This piece carries a toy gearmotor's can and sets its gear centres. Datum: centre of the housing's underside; x toward the output, y across, z up.

- Can: front face at x 2.3, axis (y 0, z 17.2), boss 6 mm across and 1.2 high, M2 holes at y ±8.5.
- Four steel pins, 1.2 x 10 mm, at (y, z) = (-3.76, 22.38), (2.27, 25.06), (7.25, 20.73), (5.54, 14.77). Their gears' rear faces lie at x 3.9, 5.75, 7.6 and 9.45.
- Output gear: rear journal 2.4 mm at (0, 9), from x 3.0 to a shoulder at 4.2.
- Front plate: rear face at x 13.1, with 1.36 mm holes at (±8.2, 5.2) and (±8.2, 28.8). It only steadies the pins.
- Housing: 28.8 mm wide inside, z 3.2 to 30.7. Ribs on both side walls reach 1.6 mm in, just behind x 2.3, and stop this piece from sliding back.

In a stall the last pin's gear takes 12 N, and the can may reach 100 C. Grease is present. Yearly need: 200,000.

Heat and pressed pins choose the material. ABS softens at about 95 C; acetal bears a 100 C can for a while, and also the grease. One moulding sets the centres of the can and the four pins, so assembly adds no error between the pins, and at most 0.05 mm at the can, from the play of its boss.

A 1.3 mm plate, 28.2 x 27.4 mm, lies against the can. A 6.1 mm hole clears the boss. One M2 screw holds the can, and a 1.5 mm peg in its other hole stops it from turning.

The pins are pressed into 1.18 mm holes: 0.02 / 1.18 = 1.7% strain. Each stands in a 3.15 mm post that ends 0.1 mm behind its gear, so the posts also space the gears. The first hole runs through to the can, which stops its pin; the others have floors at x 3.9.

Four 2.7 mm pillars reach x 13.1 and end in 1.4 mm pegs, a light press in the front plate. A low boss with a 2.6 mm bore carries the output journal. All of it draws along x, without slides.

The part in build123d (millimetres):

```python
"""Gear frame. Carries the can motor on its back, the four spindles on posts, and the gear plate on four pillars; x here is the brief's y, y its z (up), and z its x."""

import math
from build123d import *

PITCH = 8
PLATE = 3.2
GAP = 0.1  # from the housing's outside to its 8 mm grid, each side
WALL = 1.5
LEAD = 0.3  # lead-in chamfers
DRAFT = 0.6
LEAN = math.tan(math.radians(DRAFT))
HOLE_Z = 5.8
MOTOR_H, OUTPUT_Z, ROTOR_Z = 10 * PLATE, PLATE + HOLE_Z, 17.2
MOTOR_IN, MOTOR_ROOF = 2 * PITCH - GAP - WALL, 1.3
CAN_X = 2.3
CAN_BOSS = 6
CAN_HOLES = 8.5
FRAME_T = 1.3
PLATE_X = 13.1
GEAR_X = 3.9
GEAR_STEP = 1.85
SPINDLE_POST = 3.15
SPINDLE_HOLE = 1.18
BEARING_D = 2.6
BEARING_X = CAN_X + FRAME_T + 0.5
SPINDLE_FEET = (CAN_X, GEAR_X, GEAR_X, GEAR_X)  # the first stops on the can, the others on the floors of their holes
PILLARS, PILLAR_D, PILLAR_PEG = [(y, z) for y in (-8.2, 8.2) for z in (5.2, 28.8)], 2.7, 1.4
STAGES = [(11, 21, 0.4), (12, 21, 0.4), (12, 21, 0.4), (12, 19, 0.4), (12, 20, 0.5)]  # pinion, wheel, module
STAGE_WAYS = (126, 24, -41)  # from each spindle to the next


def polar(radius, degrees):
    return radius * math.cos(math.radians(degrees)), radius * math.sin(math.radians(degrees))


def turned(points, axis=Axis.Z):
    """A round body from (radius, height) points."""
    with BuildPart(mode=Mode.PRIVATE) as body:
        with BuildSketch(Plane.XZ):
            Polygon(*(points if axis == Axis.Z else [p[::-1] for p in points]), align=None)
        revolve(axis=axis)
    return body.part


def post(d, z0, z1, lean=LEAN):
    """A round post, d across at z0, that narrows toward z1."""
    return turned([(0, z0), (d / 2, z0), (d / 2 - lean * abs(z1 - z0), z1), (0, z1)])


def spindles():
    """The motor's axis, the four spindles and the output, as (y, z) in the motor unit."""
    spans = [(a + b) * m / 2 for a, b, m in STAGES]
    places = [Vector(0, ROTOR_Z)]
    for span, way in zip(spans, STAGE_WAYS):
        places.append(places[-1] + Vector(polar(span, way)))
    out = Vector(0, OUTPUT_Z)
    to = places[-1] - out
    opening = math.degrees(math.acos((spans[4] ** 2 + to.length ** 2 - spans[3] ** 2) / (2 * spans[4] * to.length)))
    return places + [out + Vector(polar(spans[4], math.degrees(math.atan2(to.Y, to.X)) - opening)), out]


def led_in(d, mouth, floor):
    """A hole along z with a lead-in at its mouth."""
    return turned([(0, mouth), (d / 2 + LEAD, mouth), (d / 2, mouth + math.copysign(LEAD, floor - mouth)), (d / 2, floor), (0, floor)])


face, (rotor, *pins, out) = CAN_X + FRAME_T, spindles()
low, high, peg, top = PLATE + 0.05, MOTOR_H - MOTOR_ROOF - 0.05, PILLAR_PEG / 2, PLATE_X + 0.9
with BuildPart() as piece:
    with BuildSketch(Plane.XY.offset(CAN_X)):
        with Locations((0, (low + high) / 2)):
            RectangleRounded(2 * MOTOR_IN - 0.6, high - low, 1)
    extrude(amount=FRAME_T)
    for k, (at, foot) in enumerate(zip(pins, SPINDLE_FEET)):
        shoulder = GEAR_X + k * GEAR_STEP - 0.1
        add(Pos(at) * post(SPINDLE_POST, face - 0.1, shoulder))
        add(Pos(at) * led_in(SPINDLE_HOLE, shoulder, foot), mode=Mode.SUBTRACT)
    with Locations(*PILLARS):
        add(post(PILLAR_D, face - 0.1, PLATE_X))
        add(turned([(0, face), (peg, face), (peg, top - 0.2), (peg - 0.2, top), (0, top)]))
    add(Pos(CAN_HOLES, ROTOR_Z) * post(1.5, CAN_X, CAN_X - 1.5))  # a peg in one of the can's M2 holes; the other takes a screw
    add(Pos(out) * post(BEARING_D + 2, face - 0.1, BEARING_X))
    for at, d in ((rotor, CAN_BOSS + 0.1), ((-CAN_HOLES, ROTOR_Z), 2.2), (out, BEARING_D)):
        with Locations(at):
            Hole(d / 2)

result = piece.part
```
